What the user sees of our rack drawer is this plate. It needs a clean dark front with no fasteners showing, and it guides the latch.

Datum: midline, underside of the housing, back of this plate.

- It is fastened to a steel wall behind it through 4.5 mm holes: ±209 at 58 and 148 up, ±40 at 148 up. The stack there is 2.8 thick, and M4 nuts 4.6 high go behind it.
- The latch body is 42.5 wide and 30.2 high, with its top edge 153.5 up at rest. It must stop there, and again 6 lower. Its bezel, 50 x 47, hides the opening.
- The housing behind is 434 wide and 177 high; cover its sides. Rack screws sit 232.6 each side, with heads up to 12 across, and must stay reachable.
- Nothing above 177; leave some room below for the loaded drawer to settle.
- Pull on the latch: 100 N, which its flange puts on the back of the steel wall.

Yearly need: 4,000.

Aluminium 5052-H32, 2.28 mm thick, is soft enough for clinched studs and takes a brushed, black anodised finish. Six blind seats, 7.4 mm across and 1.1 mm deep, are drilled flat in the back. They leave 1.18 mm of metal, so the front stays unbroken.

The plate is 444 mm wide. It covers the housing by 5 mm a side and leaves 4.5 mm to the rack screws' heads. It is 176 mm high and starts 0.8 mm above the housing's underside, as room to settle. Its lower edge is cut back 2 mm between two feet 19 mm wide.

The cut-out is 43.1 x 36.2 mm: 0.3 mm of play at each side of the latch body, and the body's height plus the 6 mm travel. Its upper and lower edges are the stops, so the latch needs no others.

CAD program (CadQuery, mm):

```python
"""Faceplate, lying on its back: heights, though named Z, run along Y, and Z points out of its front."""

import cadquery as cq

FACE_W, FACE_H, FACE_T, FACE_R = 444, 176, 2.28, 2.5
FOOT_W, FOOT_H, FOOT_R = 19, 2, 0.8
FACE_Z = 0.8  # its feet over the housing's underside: room for the loaded drawer to settle
SIDE_STUDS = [(x, z) for x in (-209, 209) for z in (58, 148)]
MIDDLE_STUDS = [(x, 148) for x in (-40, 40)]  # beside the latch, which runs on this plate and the steel wall behind it
STUDS = SIDE_STUDS + MIDDLE_STUDS
STUD_SEAT_D = 7.4
STUD_SEAT = 1.1
LATCH_Z, LATCH_TRAVEL, LATCH_PLAY = 141, 6, 0.3
THIN_WALL = 1.5
POCKET_W = 39.5
POCKET_H = 22
POCKET_R = 1.2
BODY_W = POCKET_W + 2 * THIN_WALL
BODY_H = 30.2
BODY_Y = POCKET_H / 2 + THIN_WALL - BODY_H / 2
CUTOUT_W, CUTOUT_H = BODY_W + 2 * LATCH_PLAY, BODY_H + LATCH_TRAVEL  # its ends stop the latch
CUTOUT_Z = LATCH_Z + BODY_Y - LATCH_TRAVEL / 2

gap_w = FACE_W - 2 * FOOT_W
gap = cq.Workplane("XY", origin=(0, FACE_Z, 0)).rect(gap_w, 2 * FOOT_H).extrude(FACE_T)
cutout = (
    cq.Workplane("XY", origin=(0, CUTOUT_Z, 0))
    .rect(CUTOUT_W, CUTOUT_H)
    .extrude(FACE_T)
    .edges("|Z")
    .fillet(POCKET_R)
)
seats = cq.Workplane("XY").pushPoints(STUDS).circle(STUD_SEAT_D / 2).extrude(STUD_SEAT)

face = (
    cq.Workplane("XY", origin=(0, FACE_Z, 0))
    .box(FACE_W, FACE_H, FACE_T, centered=(True, False, False))
    .edges("|Z")
    .fillet(FACE_R)
    .cut(gap)
    .edges("|Z")
    .edges(
        cq.selectors.BoxSelector(
            (-gap_w / 2 - 1, FACE_Z - 1, -1),
            (gap_w / 2 + 1, FACE_Z + FOOT_H + 1, FACE_T + 1),
        )
    )
    .fillet(FOOT_R)
    .cut(cutout)
    .cut(seats)
)

result = face
```
